- Outer cover of an 8.5 kg robotic mower. It floats 5 mm horizontally, so that the mower feels what it hits at 0.35 m/s.
- Datum: the ground under the rear axle's middle.
- Four 10 mm balls carry it, 180 mm up: 118.7 mm either side at 250 mm ahead, 114.5 mm either side at 101 mm behind. Each snaps into a socket with top at 187.1 mm and two 2.9 mm screws 12 mm either side.
- Wheels: 190 mm across, axle 95 mm up, 134 to 181 mm from centre.
- Inner body, a tub with a deck that rises through the cover: 277 mm wide, with a flat front 378.5 mm ahead. Side buffers, 2.6 mm thick, stand 188 mm ahead, out to 132 mm and up to 182 mm. A carrying grip behind tops out at 135 mm.
- Charging contacts: 100 mm either side, 81 mm up, in the nose. Their holders are 52 × 23 mm. Their leads hang from a clip with one 2.9 mm screw, 8 mm left of centre, 392 mm ahead and 128 mm up.
- Two upright magnets, 10 mm across and 10 mm long, sit in the cover 58 mm either side, 377 mm ahead, their lower ends 142 mm up. By them, sensors in the inner body tell that the cover has moved.
- At most 650 × 460 × 290 mm overall. Sun, rain, knocks. 20,000 a year.

A knock brings ½ × 8.5 × 0.35² = 0.5 J, again and again, in full sun. ASA stands both, and one injection moulding, 3.4 mm thick, gives the cover all its seats and stops without glued parts.

Over each ball a stub centres the socket and rests on the ball, between two screw bosses. So weight on the shell goes into the post and not into the socket.

The float has to end on solid plastic. A wall in the nose stands 5 mm ahead of the body's flat front. Two webs under each flank straddle the side buffer, also with about 5 mm each way, for hits on a corner or the tail.

The arches leave at least 22 mm ahead of the tyres and behind them, so at least 17 mm remain when the float is used up. The skirt hangs to 35 mm above the ground in front, while the tail ends at 148 mm and leaves the grip free.

The recesses for the charging holders open straight ahead, each formed by one slide.

CAD program (CadQuery, mm):

```python
"""Shell."""

import math
import cadquery as cq

DRAFT = 0.7  # bosses, ribs and bores
LEAST_DRAFT = 0.6
SIDES = (-1, 1)
PILOT_3 = 2.3
BOSS_3 = 6.6
SHELL_WALL = 3.4
SHELL_BLEND = 3.5
SHELL_FOOT = [(0, -428, 25), (62, -423, 25), (120, -410, 25), (165, -394, 25), (194, -370, 25), (203, -333, 25), (203, -280, 25), (203, -224, 25), (197, -216, 25),
              (197, -165, 25), (197, -118, 25), (197, -80, 25), (183, -42, 25), (182, 15, 25), (178, 72, 25), (158, 130, 25), (0, 148, 25)]
SHELL_SKIRT = [(0, -426, 66), (61, -421, 66), (119, -408, 66), (164, -392, 68), (192, -368, 74), (201, -333, 85), (201, -288, 96), (200, -241, 107), (194, -232, 101),
               (194, -170, 101), (194, -118, 101), (194, -80, 101), (180, -42, 101), (179, 15, 101), (175, 71, 101), (155, 127, 101), (0, 145, 101)]
SHELL_BAND = [(0, -423, 113), (60, -418, 113), (116, -405, 113), (156, -388, 113), (177, -364, 114), (184, -330, 119), (185, -292, 127), (185, -252, 137), (164, -226, 112),
              (169, -170, 110), (175, -118, 108), (178, -78, 110), (177, -42, 125), (176, 15, 125), (172, 70, 125), (153, 125, 125), (0, 143, 125)]
SHELL_FLANK = [(0, -402, 149), (52, -398, 149), (92, -389, 147), (116, -378, 141), (126, -360, 140), (133, -332, 144), (140, -282, 152), (148, -232, 162), (156, -219, 144),
               (164, -169, 147), (172, -118, 152), (175, -84, 180), (173, -52, 198), (171, 0, 205), (164, 60, 190), (148, 122, 162), (0, 141, 166)]
SHELL_HOOD = [(0, -398, 155), (48, -393, 155), (84, -383, 156), (103, -373, 157), (112, -355, 165), (118, -322, 177), (124, -280, 190), (131, -238, 202), (133, -226, 205),
              (143, -172, 216), (151, -118, 220), (156, -83, 218), (168, -61, 211), (162, -5, 220), (155, 58, 213), (130, 117, 190), (0, 134, 192)]
SHELL_RIM = [(0, -375, 171), (33, -374, 172), (65, -372, 173), (70, -360, 177), (75, -348, 180), (86, -320, 187), (98, -283, 197), (109, -243, 205), (112, -231, 207),
             (123, -174, 216), (132, -118, 224), (136, -75, 229), (112, -33, 238), (104, 15, 239), (96, 72, 234), (92.5, 114, 208), (0, 119, 208)]
SHELL_LIP = [(0, -366, 168), (30, -366, 168), (58, -366, 170), (63, -356, 173), (67, -344, 175), (77, -317, 180), (89, -281, 190), (100, -241, 198), (103, -229, 200),
             (115, -173, 208), (125, -119, 216), (125, -86, 217), (103, -46, 227), (97, 15, 229), (90, 68, 228), (87.5, 109, 203), (0, 114, 202)]
SHELL_BREAKS = (2, 7, 8, 11, 12, 14, 15)  # stations where a crease line may turn a corner
WELL, WELL_T, WELL_Z = [(112, -42), (104, 15), (98, 66), (96, 96)], 2, 200  # the wall that hangs from each fin, between deck and wheel; its lower edge
SKIRT_Z, SILL_Z, TAIL_Z, FENDER_END_Y = 35, 42, 148, -221
ARCH_Z, ARCH_OPENING_R = 101, 92
ARCH = [(124, 123), (158, 129), (186, 117), (193, 88)]  # x and radius of the arch's three facets: one rises out of the hood, the band falls outward, and the side
PLATE_X, PLATE_Y, PLATE_Z, PLATE_TURN, PLATE_LEAN = 100, -411.2, 81, 13, 3.5  # floor of the recess for a charging plate
HOLDER_W = 52
HOLDER_H = 23
HOLDER_R = 5
PLATE_PAD = 3.4
BUFFER_HALF, BUFFER_Z, CLIP_AT = 42, 128, (8, -392)  # wall in the nose that ends the shell's float; screw of the charging leads' clip
SIDE_BUFFER_Y = -188
SIDE_BUFFER_T = 2.6
BUFFER_WEB_X, BUFFER_WEB_Z = (118, 122), 160  # inner edges of the shell's webs ahead of the side buffers and behind them, and the webs' lower edge
DECK_LUG_D = 12
HULL = [(62, -363), (122, -152), (124, -116), (107, -62), (107, 70), (86, 101)]  # right half of the sealed outline
DECK_SCREWS = [(s * x, y) for s in SIDES for x, y in ((34, -372.5), (89.5, -301), (114, -215), (132.5, -135), (116.5, -48), (116.5, 48), (72, 110.5))]
DOWELS = [(0, DECK_SCREWS[0][1]), (0, DECK_SCREWS[-1][1])]
POSTS = [(s * x, y) for x, y in ((118.7, -250), (114.5, 101)) for s in SIDES]  # each stands equally far from the tub's wall
BALL_Z = 180
BALL_D = 10
SOCKET_Z = 184.7
SOCKET_T = 2.4
SOCKET_EAR = 12
SHELL_FLOAT = 5
MAGNET_D, MAGNET_L = 10, 10
BUMP_MAGNETS = [(s * 58, -377, 142) for s in SIDES]


def peg(d, z0, z1, at=(0, 0), draft=DRAFT):
    """A drafted round boss or core pin, d across at z0 and narrowing toward z1."""
    h = abs(z1 - z0)
    return cq.Solid.makeCone(d / 2, d / 2 - h * math.tan(math.radians(draft)), h, cq.Vector(at[0], at[1], z0), cq.Vector(0, 0, math.copysign(1, z1 - z0)))


def slab(x0, x1, y0, y1, z0, z1):
    return cq.Solid.makeBox(abs(x1 - x0), abs(y1 - y0), abs(z1 - z0), cq.Vector(min(x0, x1), min(y0, y1), min(z0, z1)))


def polygon(points):
    return cq.Face.makeFromWires(cq.Wire.makePolygon([cq.Vector(p) for p in points], close=True))


def turned(profile, angle=360):
    """A profile of (radius, z) turned about z."""
    return cq.Solid.revolve(polygon([(r, 0, z) for r, z in profile]), angle, cq.Vector(0, 0, 0), cq.Vector(0, 0, 1))


def mirrored(half):
    """The whole outline of a right half, anticlockwise from the nose."""
    return [*half, *((-p[0], *p[1:]) for p in reversed(half) if p[0])]


def grown(outline, by):
    """An anticlockwise outline moved outward."""
    points, out = [cq.Vector(p[0], p[1], 0) for p in outline], []
    for a, b, c in zip(points[-1:] + points, points, points[1:] + points[:1]):
        m, n = ((q - p).normalized().cross(cq.Vector(0, 0, 1)) for p, q in ((a, b), (b, c)))
        out.append((b + (m + n) * (by / (1 + m.dot(n)))).toTuple()[:2])
    return out


def level(outline, z):
    return [(p[0], p[1], z) for p in outline]


def oblong(x0, x1, y0, y1):
    return [(x0, y0), (x1, y0), (x1, y1), (x0, y1)]


def closed(faces):
    return cq.Solid.makeSolid(cq.Shell.makeShell(faces)).fix()


def drafted(outline, z0, z1, draft):
    """A drafted prism: the outline at z0, narrowing toward z1."""
    shrink = abs(z1 - z0) * math.tan(math.radians(draft))
    a, b = level(outline, z0), level(grown(outline, -shrink), z1)
    return closed([polygon(a), polygon(b), *(polygon([a[k - 1], a[k], b[k], b[k - 1]]) for k in range(len(a)))])


def rib(a, b, t, z0, z1, draft=DRAFT):
    """A drafted rib from a to b, t thick at z0."""
    a, b = cq.Vector(a[0], a[1], 0), cq.Vector(b[0], b[1], 0)
    side = (b - a).normalized().cross(cq.Vector(0, 0, t / 2))
    return drafted([p.toTuple() for p in (a + side, b + side, b - side, a - side)], z0, z1, draft)


def joined(first, *rest):
    return first.fuse(*rest).Solids()[0]


def ways(ring, k, sharp):
    """The tangents with which a crease line comes to station k and leaves it."""
    a, b = ring[k] - ring[k - 1], ring[(k + 1) % len(ring)] - ring[k]
    if sharp == "if it turns" and math.degrees(a.getAngle(b)) > 20:
        return a, b
    way = (a.normalized() * b.Length + b.normalized() * a.Length).normalized()
    return (way * a.Length, way * b.Length) if sharp else (way * (2 * a.Length * b.Length / (a.Length + b.Length)),) * 2


def poles(ring, k, sharp):
    """The four poles of a crease line from station k - 1 to station k."""
    return [ring[k - 1], ring[k - 1] + ways(ring, k - 1, sharp((k - 1) % len(ring)))[1] / 3, ring[k] - ways(ring, k, sharp(k))[0] / 3, ring[k]]


def blended(ring, toward, width):
    """Where the blend on a crease line runs out, on the way to the next one."""
    return [p + (q - p) * min(width / (q - p).Length, 0.4) for p, q in zip(ring, toward)]


def blend(before, crease, after):
    """The Bezier face over three rows of poles: a ruled face, bent toward the crease."""
    face = cq.Face.makeRuledSurface(cq.Edge.makeBezier(before), cq.Edge.makeBezier(after))
    surface = face._geomAdaptor()
    surface.IncreaseDegree(3, 2)
    for k, pole in enumerate(crease, 1):
        surface.SetPole(k, 2, pole.toPnt())
    return face.trim(surface.UKnot(1), surface.UKnot(2), surface.VKnot(1), surface.VKnot(2))


def inset(rings, wall, sharp):
    """Crease lines moved in, so that all faces between them lie one wall further in."""
    out = []
    for i, ring in enumerate(rings):
        out.append([])
        for k, point in enumerate(ring):
            rises = [rings[j + 1][k] - rings[j][k] for j in (i - 1, i) if 0 <= j < len(rings) - 1]
            normals = [way.cross(rise).normalized() for way in ways(ring, k, sharp(k)) for rise in rises]
            move = cq.Vector(0, 0, 0)
            for _ in range(25):
                move = move - sum((n * (n.dot(move) + wall) for n in normals), cq.Vector(0, 0, 0)) / len(normals)
            out[-1].append(point + move)
    return out


def shell_corner(k):
    return "if it turns" if min(k, 2 * len(SHELL_FOOT) - 2 - k) in SHELL_BREAKS else False


def hood(depth):
    """Nose, fenders, sills, hood and tail as one body, depth under the outside; the outside itself has blends on its creases."""
    rings = [[cq.Vector(p) for p in mirrored(half)] for half in (SHELL_FOOT, SHELL_SKIRT, SHELL_BAND, SHELL_FLANK, SHELL_HOOD, SHELL_RIM, SHELL_LIP)]
    count = len(rings[0])
    lip = rings[-1]
    if depth:
        room, rings = [inset(rings, d, shell_corner) for d in (SHELL_WALL, depth)]
        rings[0] = [cq.Vector(p.x, p.y, SHELL_FOOT[0][2] - depth) for p in rings[0]]
        rings[-1] = lip = [b + (b - a) * 0.4 + cq.Vector(0, 0, (SHELL_WALL - depth) / 10) for a, b in zip(*room[-2:])]
    middle = cq.Vector(0, -130, 250 if depth else 140)  # what lies under the outside runs up through the opening, past the lip's edge
    rings.append([middle + cq.Vector(p.x, p.y - middle.y, 0) * (0.93 if depth else 0.99) for p in lip])
    strips = [[a, b] for a, b in zip(rings, rings[1:])]
    breaks = [k for k in range(count) if shell_corner(k)]
    spans = [[k % count for k in range(a, b + 1)] for a, b in zip(breaks, breaks[1:] + [breaks[0] + count])]

    def curve(ring, span):
        tangents = [ways(ring, k, shell_corner(k))[k == span[0]] for k in span]
        return cq.Edge.makeSpline([ring[k] for k in span], tangents=tangents, parameters=[float(k) for k in range(len(span))], scale=False)

    faces = [cq.Face.makeFromWires(cq.Wire.assembleEdges([curve(ring, span) for span in spans])) for ring in (rings[0], rings[-1])]
    for i in () if depth else (2, 4):
        before, after = [blended(rings[i], rings[j], SHELL_BLEND) for j in (i - 1, i + 1)]
        strips[i - 1][1], strips[i][0] = before, after
        faces += [blend(*(poles(ring, k, shell_corner) for ring in (before, rings[i], after))) for k in range(count)]
    return closed(faces + [cq.Face.makeRuledSurface(curve(a, span), curve(b, span)) for a, b in strips for span in spans])


def arch(depth, side):
    """A wheel arch: turned over the axle, straight below it."""
    half = grown([(ARCH[0][0], 0), (ARCH[-1][0], 0), *ARCH[::-1]], -depth)[:1:-1]
    profile = polygon([(side * x, -r, ARCH_Z) for x, r in [(half[0][0], 0), *half, (half[-1][0], 0)]])
    top = cq.Solid.revolve(profile, -180, cq.Vector(0, 0, ARCH_Z), cq.Vector(1, 0, ARCH_Z))
    plan = polygon([(side * x, y, ARCH_Z) for x, y in [*((x, -r) for x, r in half), *half[::-1]]])
    return joined(top, cq.Solid.extrudeLinear(plan, cq.Vector(0, 0, SHELL_FOOT[0][2] - depth + 2 - ARCH_Z)))


def shell_body(depth):
    return joined(hood(depth), *(arch(depth, s) for s in SIDES))


def plate_place(side):
    """Floor of a charging plate's recess: z points out of the nose."""
    return cq.Location((side * PLATE_X, PLATE_Y, PLATE_Z), (0, 0, 1), side * PLATE_TURN) * cq.Location((0, 0, 0), (1, 0, 0), 90 - PLATE_LEAN)


def centred(w, h):
    return oblong(-w / 2, w / 2, -h / 2, h / 2)


def plate_recess(side, depth):
    """Recess and stud hole of a charging plate. Both open straight ahead, the way that their slide draws out."""
    w, h, spread = HOLDER_W / 2 + 0.2, HOLDER_H / 2 + 0.2, lambda angle: depth * math.tan(math.radians(angle))
    inward, outward = -side * (w + spread(PLATE_TURN + 1.5)), side * (w + spread(1))
    mouth = oblong(min(inward, outward), max(inward, outward), -h - spread(PLATE_LEAN + 1.5), h + spread(1))
    wires = [cq.Wire.makePolygon([cq.Vector(p) for p in level(outline, z)], close=True) for outline, z in ((centred(2 * w, 2 * h), 0), (mouth, depth))]
    recess = cq.Solid.makeLoft([wire.fillet2D(HOLDER_R + 0.2, wire.Vertices()) for wire in wires], True).moved(plate_place(side))
    stud = (plate_place(side) * cq.Location((0, 0, -PLATE_PAD / 2))).toTuple()[0]
    return joined(recess, peg(6.2, 4, -3, draft=1).moved(cq.Location(stud, (1, 0, 0), 90)))


def under_shell():
    """All that lies under the shell's lower edge: skirt, sill, wheel opening and tail."""
    r = ARCH_OPENING_R
    tip, mouth = (math.sqrt(r ** 2 - (TAIL_Z - ARCH_Z) ** 2), TAIL_Z), (-math.sqrt(r ** 2 - 5 ** 2), ARCH_Z + 5)
    return (
        cq.Workplane("YZ")
        .polyline([tip, (200, TAIL_Z), (200, 0), (-480, 0), (-480, SKIRT_Z), (FENDER_END_Y - 1, SKIRT_Z), (FENDER_END_Y + 1, SILL_Z), (-r - 3, SILL_Z), mouth])
        .threePointArc((0, ARCH_Z + r), tip)
        .close()
        .extrude(250, both=True)
    )


def post_place(x, y):
    """A post's axis; x points squarely at the tub's wall."""
    (x0, y0), (x1, y1) = HULL[:2] if y < 0 else HULL[-2:]
    return cq.Location((x, y, 0), (0, 0, 1), math.degrees(math.atan2(x1 - x0, math.copysign(1, x) * (y0 - y1))))


POST_PLACES = [post_place(*at) for at in POSTS]
SOCKET_SCREWS = [(place * cq.Location((0, s * SOCKET_EAR, 0))).toTuple()[0][:2] for place in POST_PLACES for s in SIDES]
SOCKET_TOP = SOCKET_Z + SOCKET_T
BUFFER_Y = DOWELS[0][1] - DECK_LUG_D / 2 - SHELL_FLOAT


def ball_seat(at):
    """A stub in the shell that centres the socket and rests on the post's ball."""
    r, lean = BALL_D / 2 - 0.05, math.tan(math.radians(LEAST_DRAFT)) * (230 - BALL_Z)
    cone = [(x, BALL_Z + (BALL_D / 2 - x * 0.6) / 0.8) for x in (2.4, 3.8)]
    return turned([*cone, (r, cone[1][1]), (r + lean, 230), (2.4 - lean, 230)]).moved(cq.Location((at[0], at[1], 0)))


# seats and bosses for the posts' sockets, and pockets for the bump magnets
tubes = [*map(ball_seat, POSTS), *(peg(BOSS_3, SOCKET_TOP, 230, at, -DRAFT) for at in SOCKET_SCREWS)]
tubes += [peg(MAGNET_D + 3.4, at[2], 230, at, -DRAFT).cut(peg(MAGNET_D + 0.4, at[2], at[2] + MAGNET_L, at, LEAST_DRAFT), peg(MAGNET_D - 1.1, at[2] + MAGNET_L, 230, at)) for at in BUMP_MAGNETS]
# the buffer wall in the nose with the boss for the leads' clip
wall_y = BUFFER_Y - 1.3
buffer = joined(rib((-BUFFER_HALF, wall_y), (BUFFER_HALF, wall_y), 2.4, BUFFER_Z, 200, -LEAST_DRAFT),
                *(rib((x, wall_y), (x, -430), 2.2, BUFFER_Z, 200, -LEAST_DRAFT) for x in (DECK_SCREWS[0][0], -DECK_SCREWS[0][0])))
# two webs under each flank straddle a buffer on the deck, and end the float when one corner or the tail is hit
web_ys = [SIDE_BUFFER_Y + way * (SIDE_BUFFER_T + SHELL_FLOAT + 0.3) for way in (-1, 1)]
webs = [rib((s * x, y), (s * 190, y), SIDE_BUFFER_T, BUFFER_WEB_Z, 230, -LEAST_DRAFT) for x, y in zip(BUFFER_WEB_X, web_ys) for s in SIDES]
well = drafted([*((x + WELL_T / 2, y) for x, y in WELL), *((x - WELL_T / 2, y) for x, y in WELL[::-1])], WELL_Z, 250, -LEAST_DRAFT)
pads = [slab(-9, 9, -9, 50, -PLATE_PAD, 0).moved(plate_place(s)) for s in SIDES]

mid_wall = shell_body(SHELL_WALL / 2)
features = [max(feature.intersect(mid_wall).Solids(), key=lambda solid: solid.Volume())
            for feature in (*tubes, buffer, *webs, peg(BOSS_3, BUFFER_Z, 200, CLIP_AT, -DRAFT), well, well.mirror("YZ"), *pads)]
pilots = [*(peg(PILOT_3, SOCKET_TOP, SOCKET_TOP + 8, at, LEAST_DRAFT) for at in SOCKET_SCREWS), peg(PILOT_3, BUFFER_Z, BUFFER_Z + 22, CLIP_AT, LEAST_DRAFT)]

result = (
    cq.Workplane(obj=shell_body(0))
    .cut(shell_body(SHELL_WALL))
    .cut(under_shell())
    .union(cq.Workplane().newObject(features))
    .cut(cq.Workplane().newObject(pilots))
    .cut(cq.Workplane().newObject([plate_recess(s, 6) for s in SIDES]))
)
```
